- Closes the rear of an outer wing's torsion box ahead of the aileron, and steadies the aileron's hinge lugs.
- Datum: y outboard from the middle of the aileron bay's inboard rib, which is 12 mm thick; x from the hinge line, forward negative.
- Length available: y 0 to 1300.
- Ribs end at x -38, and the web is bonded to their ends.
- The skins' inner faces, just behind the ribs, are about 46 mm apart at y 0 and 27 mm at y 1300, tapering straight. Both are bonded to the web.
- Hinge lugs, 4 mm thick and 14 mm high, pass through at y 8, 713 and 1292 on the hinge line's level. Each is also bonded to a rib.
- Loads: about 160 N of air load shared by the lugs, and up to 526 N fore and aft at the middle lug from the pushrod.
- Two per aircraft, 60 a year. Rain reaches the web's rear face through the gaps at the hinge, and its front face through the slot for the servo's arm in the wing's upper side. The box ahead of the web has no drain hole.

Bonded on all sides, this web works mainly in shear, and the ribs share the lugs' loads. A flat strip is enough, so it is 4 mm birch plywood cut by laser. Wood also bonds well to both the ribs and the skins. Rain reaches both faces, though, and bare birch would swell and rot. Before the web is built in, its faces and ends therefore get two coats of varnish. The places for glue are left bare, and the glue seals them. Without a drain, water that enters by the slot for the servo's arm would stand against the web's foot. The lower skin's designer is therefore asked for a 6 mm hole at the lowest point of the servo bay, at y 595 and x -120.

The outline is a straight taper 1300 mm long, about 46 mm high inboard and 27 mm outboard. It is sized at its rear face, where the wing is thinnest, so a square-cut edge clears the skins along its whole thickness.

Three slots of 4.3 x 14.1 mm let the lugs through. That leaves 0.15 mm a side for glue and sets all three at one height, which the hinge needs to turn freely. At the outer end, about 6 mm of wood remains above and below the slot.

The model, in OpenSCAD:

```openscad
// Aileron spar, lying flat. X runs outboard from the aircraft's centreline, so the brief's y 0 is at X 2650; Y is up from the hinge line; Z runs aft from the middle of the web, which is at the brief's x -36.

$fn = 96;

GLUE = 0.1;
PLY = 6;  // ribs
WEB_PLY = 4;  // rear spars
WING_WALL = 1.5;
BOOM_Y = 1180;
POD_HALF = 50;
// the aerofoils: y, nose, tail, thickness, camber
WING_ROOT = [BOOM_Y + POD_HALF + 2, -355, 185, 92, 8];
WING_END = [3950, -205, 75, 40, 3];
SHROUD = 5;  // the fixed skins end so far ahead of the hinge
REAR_SPAR_X = -38;  // front face, from the hinge line
LUG_T = 4;
LUG_HIGH = 14;
BAY_RIBS = [-106, 18];
FLAP_END = 2650;
ARM = 3340;  // the plane of the linkage

ends = [FLAP_END, WING_END[0]];
lugs = [FLAP_END + 8, ARM + BAY_RIBS[1] + (PLY + LUG_T) / 2, WING_END[0] - 8];
eps = 0.01;

// X and Z on a NACA four-digit thickness form, cambered ahead of the hinge. t: 0 at the nose, 1 and -1 at the tail.
function foil(nose, tail, thick, camber, t) =
    let (
        u = t * t,
        x = nose + (tail - nose) * u,
        half = 5 * thick * (0.2969 * abs(t) - 0.126 * u - 0.3516 * pow(u, 2) + 0.2843 * pow(u, 3) - 0.1036 * pow(u, 4)),
        ahead = min((x - nose) / -nose, 1)
    )
    [x, sign(t) * half + 6.75 * camber * ahead * pow(1 - ahead, 2)];

function share(y) = (y - WING_ROOT[0]) / (WING_END[0] - WING_ROOT[0]);

function row_foil(row, t) =
    foil(row[1], row[2], row[3], row[4], t * sqrt((-SHROUD - row[1]) / (row[2] - row[1])));

// From the nose (t = 0) to the shroud over the hinge (1 above, -1 below).
function skin(y, t) =
    let (
        a = row_foil(WING_ROOT, t),
        b = row_foil(WING_END, t),
        p = a + (b - a) * share(y)
    )
    [p[0], y, p[1]];

// The way out of the surface.
function normal(y, t) =
    let (
        along = skin(y + 0.2, t) - skin(y - 0.2, t),
        around = skin(y, t + 1e-4) - skin(y, t - 1e-4),
        n = cross(around, along)
    )
    n / norm(n);

// The t at which the skin passes x.
function place(y, x, side) =
    let (nose = WING_ROOT[1] + (WING_END[1] - WING_ROOT[1]) * share(y))
    side * sqrt((x - nose) / (-SHROUD - nose));

function height(y, x, side, depth) =
    let (t = place(y, x, side))
    skin(y, t)[2] - depth / normal(y, t)[2];

function edge(y, side) = [y, height(y, REAR_SPAR_X + WEB_PLY, side, WING_WALL + GLUE)];

// Faces and ends are varnished twice before it is built in; the places for ribs, skins and lugs stay bare for glue
module spar() {
    difference() {
        linear_extrude(WEB_PLY, center = true)
            polygon([edge(ends[0], -1), edge(ends[1], -1), edge(ends[1], 1), edge(ends[0], 1)]);
        for (y = lugs)
            translate([y, 0, 0])
                cube([LUG_T + 0.3, LUG_HIGH + GLUE, WEB_PLY + 2 * eps], center = true);
    }
}

spar();
```
